- Two of these bars carry the idler at the front of a rubber track and slide to tension it.
- Datum: the idler's axle, which crosses the bar at mid-height in a welded-in sleeve of 23.8 diameter.
- Each bar slides in a guide with a bore 16 wide and 35.6 high. The guide starts 145 mm behind the axle and is 150 long. The bar moves 30 in and 20 out from there.
- A 12 mm plate across the tops of both bars, centred 109 behind the axle, takes the tensioning push 47 above the axle.
- Loads on each bar: 2.03 kN vertically at the axle on landing, and 1.53 kN along the bar from the track.
- Mud and grit; 800 a year.

Fully out, the bar hangs 165 mm from its guide. Landing bends it there by 2.03 kN x 165 mm = 335 N m. The push above the axle bends it the other way, by up to 1.53 kN x 47 mm = 72, and I don't count on that. The guide allows a section of 15 x 35, which sees 109 MPa. In S355 that leaves a good margin.

I saw it from bright flat bar, whose faces need no machining to slide. It has 1 mm of play sideways and 0.6 in height.

The length is 290: 22 in front of the axle and 268 behind. That keeps 123 mm in the guide normally and 103 when fully out. The tail has 2 mm bevels on all four sides, so it finds the guide. A 24 mm hole takes the sleeve.

The model, in build123d:

```python
"""Fork bar. Flat bar along X, with the idler's axle at the origin."""

from build123d import *

def row(count, pitch):
    return [(i - (count - 1) / 2) * pitch for i in range(count)]


BAR_R = 1
SLEEVE_HOLE = 24
FORK_H, FORK_T, FORK_L, FORK_NOSE, FORK_LEAD_IN = 35, 15, 290, 22, 2

with BuildPart() as bar:
    with BuildSketch(Plane.YZ.offset(-FORK_NOSE)):
        RectangleRounded(FORK_T, FORK_H, BAR_R)
    extrude(amount=FORK_L)
    for plane, size in ((Plane.XY, FORK_T), (Plane.XZ, FORK_H)):
        with BuildSketch(plane):
            with Locations(*[(FORK_L - FORK_NOSE, y) for y in row(2, size)]):
                RegularPolygon(FORK_LEAD_IN, 4)
        extrude(amount=FORK_H, both=True, mode=Mode.SUBTRACT)
    Cylinder(SLEEVE_HOLE / 2, FORK_T, rotation=(90, 0, 0), mode=Mode.SUBTRACT)

result = bar.part
```
